Each passive pivot in a robot arm runs on a matched pair of angular contact bearings, 15 x 32 x 9, set back to back. The part wanted keeps their outer rings apart.
- It lies in the bearings' own bore, 31.98 across.
- Inside it, a rotating ring of 20 outside diameter spaces the inner rings, which a nut draws together. The pair is ground by its maker for the right preload when both spacings are equal.
- The link is 30 deep. A 1.5 lip below the bearings and a 3.5 pin head above them leave at most 7 mm between the two.
- At the elbow a sensor's lead comes in over the upper bearing, through a slot whose roof lies 27 above the link's underside. Its 4 mm plug has to pass straight in. All the pivots take the same ring.
- The pivot carries tilting moment from the arm's weight, so the wider the bearings stand, the better.
- 180 a year.

Preload decides this part. If the outer spacing differs from the inner by a few thousandths of a millimetre, the pair runs either loose or tight, and a tight pivot is drag that the patient feels. So the two faces are ground in one setting together with the inner ring that it will be fitted with. The pair's common length then matters more than its exact value.

That length is 3.5 mm. It moves the bearings' centres from 9 to 12.5 mm apart, which stiffens the pivot. The pin head would allow 7 mm, but the plug at the elbow leaves only 27 - 4 - 1.5 - 2 x 9 = 3.5 mm, and the ring takes all of it. That gives the plug no play under the slot's roof, so the slot must be milled 0.3 mm deeper, to 27.3 mm; 2.7 mm of the link then stays above it.

I turn the ring from 303 bar, which cuts cleanly and does not rust in the bore. The outside is 31.9 mm, so it slides into the bearing seat without marking it. The 27 mm bore bears on the outer rings only and clears the rotating ring by 3.5 mm all round.

The part in build123d (millimetres):

```python
"""Outer ring."""

from build123d import *

PIN_BEARING_D = 32
PIN_RING = 3.5
UP = (Align.CENTER, Align.CENTER, Align.MIN)
DOWN = (Align.CENTER, Align.CENTER, Align.MAX)


def level(z, way=1):
    """A plane with the piece's own x and y at height z; holes go in against `way`."""
    return Plane((0, 0, z), (1, 0, 0), (0, 0, way))


def spots(plane, points):
    flip = -1 if plane.z_dir.Z < -0.999 else 1
    return [plane.location * Pos(p[0], flip * p[1]) for p in points]


def holes(plane, points, d, depth):
    with Locations(*spots(plane, points)):
        Cylinder(d / 2, depth, align=DOWN, mode=Mode.SUBTRACT)


bore = 27
d = PIN_BEARING_D - 0.1
length = PIN_RING

with BuildPart() as ring:
    Cylinder(d / 2, length, align=UP)
    holes(level(length), [(0, 0)], bore, length)

result = ring.part
```
